This guard takes knocks from walls and steps: it sits on the leading side of a crawling pool cleaner, from just above the floor up to the hose barrel.

Coordinates from the foot's centre on the floor, x in the direction of travel, z up, in mm:

- Seat: a curved body edge through (140, 40), (200, 68), (250, 119), (272, 188) and (273, 262), on a limb at least 30 mm wide.
- Hose barrel to be shielded: up to 64 mm across, on an axis that starts at (0, 37) and leans 45°, from 290 to 393 mm along it. The hose goes on along the same axis; its cuff reaches x = 339, 343 mm above the floor.
- Another guard, 11 mm high, crosses just outside the seat at about (275, 145) and needs a gap.
- The body is a 2.5 mm shell whose halves close on the centre plane and are cemented. Replacement is from outside.
- It must stay 20 mm clear of the floor, and clear of the flexible disc round the foot, whose fingers turn up to 29 mm above the floor at 220 mm from the centre.
- No marks on liners; sun and chlorine.
- 40,000 a year.

Two things need covering: the body's curved edge, and a barrel that hangs out above it. One TPU injection moulding does both, parted on its centre plane.

Along the edge lies a saddle 29 mm wide, with raised cheeks. From it a fin 8 mm thick stands forward, starting 22 mm above the floor. Over the tips of the disc's fingers it has risen to about 60 mm, 30 mm clear of them. Its upper part is recessed to a 3 mm web.

The fin carries a thin arrow-shaped head, 75 mm wide and up to 7.5 mm thick. It lies 47 mm below the barrel's axis, so about 11 mm of space separates it from the barrel, and about 7 mm in the middle, where the fin's top stands up through it. It reaches x = 320, well ahead of the barrel at about 295, and takes the contact with steps up to about 325 mm high. A slightly taller step meets the hose's cuff first, at x = 339, and a full-height wall meets the hose beyond it, farther forward still: those knocks go into the hose and the barrel, not into this guard. A longer head wouldn't help, since the hose leans on forward. The hose gives way by bending, but the cuff sits on a stiff pipe and can't, so a soft ring must be added over the cuff to cushion the barrel there.

A notch 11.2 mm high lets the other guard cross. Five studs with 5 mm necks and 7.2 mm heads hold the piece in the shell. The halves close round them at first assembly, and their coned ends let a new bumper be pushed in from outside.

The model, in CadQuery:

```python
"""Bumper for the leading side. In the names below, "rear" is that side, +x, and "front" is the trailing one."""

import math
import cadquery as cq

LEAN = 45
AXIS_Z = 37
WALL = 2.5
WING_Z = 155
WING_DROOP = 2
WING = [(101, 40), (106, 49), (115, 57), (130, 60), (152, 60), (180, 56), (210, 47), (238, 37), (256, 28), (269, 17), (275, 0)]
WING_BUMPER_H = 11
REAR_SEAT = [(140, 40), (170, 50), (200, 68), (227, 90), (250, 119), (265, 152), (272, 188), (274, 226), (273, 262)]
SADDLE_CREST = [(141, 35), (172, 44.5), (203.5, 63), (231.5, 86), (255, 116), (271, 150), (278, 187), (280, 226), (279, 262)]
SADDLE_HALF = 14.5
CHEEKS, CHEEK_H, CHEEK_CROWN = [(0.01, 0.47), (0.61, 0.86)], 7, [(0, 1), (0.5, 0.95), (0.85, 0.8), (1, 0.55)]
FLARE_SPAN, FLARE_CREST, FLARE_CROWN = (0.595, 0.635), [(277, 147), (277.5, 151), (275.5, 155), (273, 159)], [(0, 1), (0.4, 0.92), (0.75, 0.75), (1, 0.5)]
FIN_CREST = [(141, 22), (172, 34), (204, 50), (234, 73), (259, 103), (278, 141), (290, 184), (303, 237), (316, 290)]
FIN_TOP, FIN_HALF = (284, 268), 4
FIN_RECESS, RECESS_WEB, RECESS_R = [(289, 203), (308, 279), (303, 290), (281, 275), (284, 250)], 3, 2
CROWN = [(0, 1), (0.4, 0.9), (0.75, 0.62), (1, 0.22)]
HEAD = [(0, 345, 409, 7.5), (11, 345.2, 404, 7.2), (22, 345.5, 393, 6.8), (31, 345.8, 377, 6.3), (36, 346.2, 362, 5.5), (37.5, 347.5, 354, 3.5)]
HEAD_UP, HEAD_RISE = -47, 4
REAR_STUDS = (0.05, 0.23, 0.41, 0.66, 0.86)  # share of the seat's length
STUD_D, STUD_HEAD_D, STUD_HEAD_T, STUD_PLAY = 5, 7.2, 3.5, 0.1


def sin(angle):
    return math.sin(math.radians(angle))


def cos(angle):
    return math.cos(math.radians(angle))


TUBE = cq.Plane((0, 0, AXIS_Z), (cos(LEAN), 0, sin(LEAN)), (-sin(LEAN), 0, cos(LEAN)))  # x along, z up
WING_PLANE = cq.Plane((0, 0, WING_Z), (cos(WING_DROOP), 0, -sin(WING_DROOP)), (sin(WING_DROOP), 0, cos(WING_DROOP)))


def spline(points):
    return cq.Edge.makeSpline([cq.Vector(*p) for p in points])


def beside(points, gap, count=16):
    """The points of a curve that runs gap to the left of the spline through the given ones."""
    curve = spline(points)
    shares = [k / count for k in range(count + 1)]
    return [(curve.positionAt(u) + cq.Vector(0, 0, 1).cross(curve.tangentAt(u)) * gap).toTuple()[:2] for u in shares]


def side_outline(y, *runs):
    """A closed outline in x and z at y: a spline through each run of points, and straight lines between the runs."""
    runs = [[cq.Vector(x, y, z) for x, z in run] for run in runs]
    edges = []
    for run, following in zip(runs, runs[1:] + runs[:1]):
        if len(run) > 1:
            edges.append(cq.Edge.makeSpline(run))
        edges.append(cq.Edge.makeLine(run[-1], following[0]))
    return cq.Wire.assembleEdges(edges)


def both_sides(points):
    return points + [(x, -y) for x, y in points[-2::-1]]


def crowned(seat, crest, half, taper, crown=CROWN, count=12):
    """A strip on its seat that rises to the crest in the middle; its ends draw in by taper toward the sides."""
    base, top = spline(seat), spline(crest)
    sections = []
    for across, height in [(-a, h) for a, h in crown[:0:-1]] + crown:
        short = taper * across ** 2 / base.Length()
        shares = [short + (1 - 2 * short) * k / count for k in range(count + 1)]
        low = [base.positionAt(u) for u in shares]
        high = [p + (top.positionAt(u) - p) * height for p, u in zip(low, shares)]
        sections.append(side_outline(across * half, [p.toTuple()[:2] for p in low], [p.toTuple()[:2] for p in high[::-1]]))
    return cq.Solid.makeLoft(sections)


def studs(seat, shares, half):
    """Studs that the two halves of the body close on. A worn bumper pulls out, and the cones of a new one push in."""
    neck = WALL + 3 * STUD_PLAY
    profile = [(-1, 0), (-1, STUD_D / 2), (neck, STUD_D / 2), (neck, half), (neck + 0.8, half), (neck + STUD_HEAD_T, STUD_D / 2 - 0.5), (neck + STUD_HEAD_T, 0)]
    curve = cq.Edge.makeSpline([cq.Vector(x, 0, z) for x, z in seat])
    bodies = []
    for share in shares:
        along = curve.tangentAt(share)
        plane = cq.Plane(curve.positionAt(share), along.cross(cq.Vector(0, 1, 0)), along * -1)
        bodies.append(cq.Workplane(plane).polyline(profile).close().revolve(360, (0, 0, 0), (1, 0, 0)).val())
    return bodies


def arrow_head():
    sections = []
    for y, first, last, thick in [(-y, *rest) for y, *rest in HEAD[:0:-1]] + HEAD:
        place = (
            cq.Location(TUBE)
            * cq.Location((HEAD[0][1], y, HEAD_UP))
            * cq.Location((0, 0, 0), (0, 1, 0), -HEAD_RISE)
            * cq.Location((0, 0, 0), (1, 0, 0), 90)
        )
        section = cq.Workplane("XY").center((first + last) / 2 - HEAD[0][1], 0).slot2D(last - first, thick)
        sections.append(section.val().moved(place))
    return cq.Solid.makeLoft(sections)


def over_seat(span, height, count):
    """Points at a height over a span of the rear bumper's seat."""
    curve = spline(REAR_SEAT)
    shares = [span[0] + (span[1] - span[0]) * k / count for k in range(count + 1)]
    return [(curve.positionAt(u) + curve.tangentAt(u).cross(cq.Vector(0, 0, height))).toTuple()[:2] for u in shares]


spine = beside(REAR_SEAT, -2.5)[:-1]
fin_sections = [
    side_outline(y * FIN_HALF, beside(FIN_CREST, drop), [FIN_TOP], spine[::-1])
    for y, drop in ((-1, 3), (-0.85, 1.3), (-0.45, 0.3), (0, 0), (0.45, 0.3), (0.85, 1.3), (1, 3))
]
fin = cq.Workplane(obj=cq.Solid.makeLoft(fin_sections, True))

# The recesses narrow by 20 degrees toward the web.
recess_depth = FIN_HALF + 0.5 - RECESS_WEB / 2
mouth = cq.Wire.makePolygon([cq.Vector(*p) for p in FIN_RECESS], close=True)
mouth = mouth.fillet2D(RECESS_R, mouth.Vertices())
floor = mouth.offset2D(-recess_depth * math.tan(math.radians(20)), "intersection")[0]
for side in (1, -1):
    recess = [
        wire.moved(cq.Location(cq.Plane((0, side * y, 0), (1, 0, 0), (0, -1, 0))))
        for wire, y in ((mouth, FIN_HALF + 0.5), (floor, RECESS_WEB / 2))
    ]
    fin = fin.cut(cq.Workplane(obj=cq.Solid.makeLoft(recess)))

part = cq.Workplane(obj=crowned(REAR_SEAT, SADDLE_CREST, SADDLE_HALF, 1))
for span in CHEEKS:
    part = part.union(cq.Workplane(obj=crowned(over_seat(span, 0.5, 6), over_seat(span, CHEEK_H, 6), SADDLE_HALF - 0.4, 4, CHEEK_CROWN)))
part = part.union(cq.Workplane(obj=crowned(over_seat(FLARE_SPAN, 0.8, 3), FLARE_CREST, SADDLE_HALF - 0.8, 1, FLARE_CROWN)))
part = part.union(cq.Workplane("XY").newObject([fin.val(), arrow_head(), *studs(REAR_SEAT, REAR_STUDS, STUD_HEAD_D / 2)]))

# The wing bumper crosses in this notch.
wing_edge = beside(both_sides(WING), 0, 40)
notch = (
    cq.Workplane(WING_PLANE)
    .polyline([(320, -40), (320, 40), *[p for p in wing_edge if abs(p[1]) < 30]])
    .close()
    .extrude(WING_BUMPER_H / 2 + STUD_PLAY, both=True)
)

result = part.cut(notch)
```
